A small receiver box, 76 x 64 mm with 5 mm corners, needs a seal under its flat lid that keeps out condensation and stray radio signals. Measured from the box's centre, its opening is 61 x 49 mm with 7 mm corners. Round metal stops, 4 mm across and each with a lid screw through it, hold the lid 1.6 mm above the rim. They stand at x ±35.25, y 0 and ±25, and at x ±12, y ±29.25. Box and lid are anodised aluminium. The box works from -55 to +70 C on an aircraft, and 40 are needed a year.

There is 7.5 mm of rim, and the stops take the outer part of it. I run the seal inside them, so that no screw hole crosses it. Each of the ten stops gets a notch 4.6 mm wide that opens to the nearest edge, which leaves at least 2.45 mm of unbroken gasket between it and the opening.

The sheet is 2 mm thick. Closed to 1.6 mm on the stops, it is squeezed by a fifth, and a fitter can't overdo it. Silicone keeps its spring over the whole temperature range, and it is filled to conduct. But anodising insulates, so with the box and lid anodised all over, the gasket doesn't join them electrically and stray signals can pass. The box's rim and the same 7.5 mm band under the lid must be masked from the anodising and given a conductive chromate coat; then the lid joins the box all round.

The outline and the opening copy the box's rim. A laser cuts it from sheet in one pass.

The part in OpenSCAD (millimetres):

```openscad
// Converter gasket.

$fn = 96;

GASKET = 2;
LID_STOP = 4;
STOP_PLAY = 0.6;
CONVERTER_LENGTH = 76;
CONVERTER_WIDTH = 64;
CONVERTER_WALL = 7.5;
CONVERTER_ROOM = [CONVERTER_LENGTH - 2 * CONVERTER_WALL, CONVERTER_WIDTH - 2 * CONVERTER_WALL, 7];
LID_INSET = 2.75;
LID_END_SCREWS = grid(both(CONVERTER_LENGTH / 2 - LID_INSET), [-25, 0, 25]);
LID_SIDE_SCREWS = grid(both(12), both(CONVERTER_WIDTH / 2 - LID_INSET));
X = [1, 0];
Y = [0, 1];

function grid(xs, ys) = [for (y = ys, x = xs) [x, y]];

function both(size, middle = 0) = [middle - size, middle + size];

module rounded_rectangle(length, width, radius) {
    offset(r = radius)
        square([length - 2 * radius, width - 2 * radius], center = true);
}

// The gasket runs inside its lid's screws.
module gasket_notches(screws, stop = LID_STOP, along = Y) {
    width = stop + STOP_PLAY;
    for (at = screws)
        hull()
            for (out = [0, width])
                translate(at + along * out * sign(at * along))
                    circle(d = width);
}

module gasket() {
    linear_extrude(GASKET)
        difference() {
            rounded_rectangle(CONVERTER_LENGTH, CONVERTER_WIDTH, 5);
            rounded_rectangle(CONVERTER_ROOM[0], CONVERTER_ROOM[1], CONVERTER_ROOM[2]);
            gasket_notches(LID_END_SCREWS, along = X);
            gasket_notches(LID_SIDE_SCREWS);
        }
}

gasket();
```
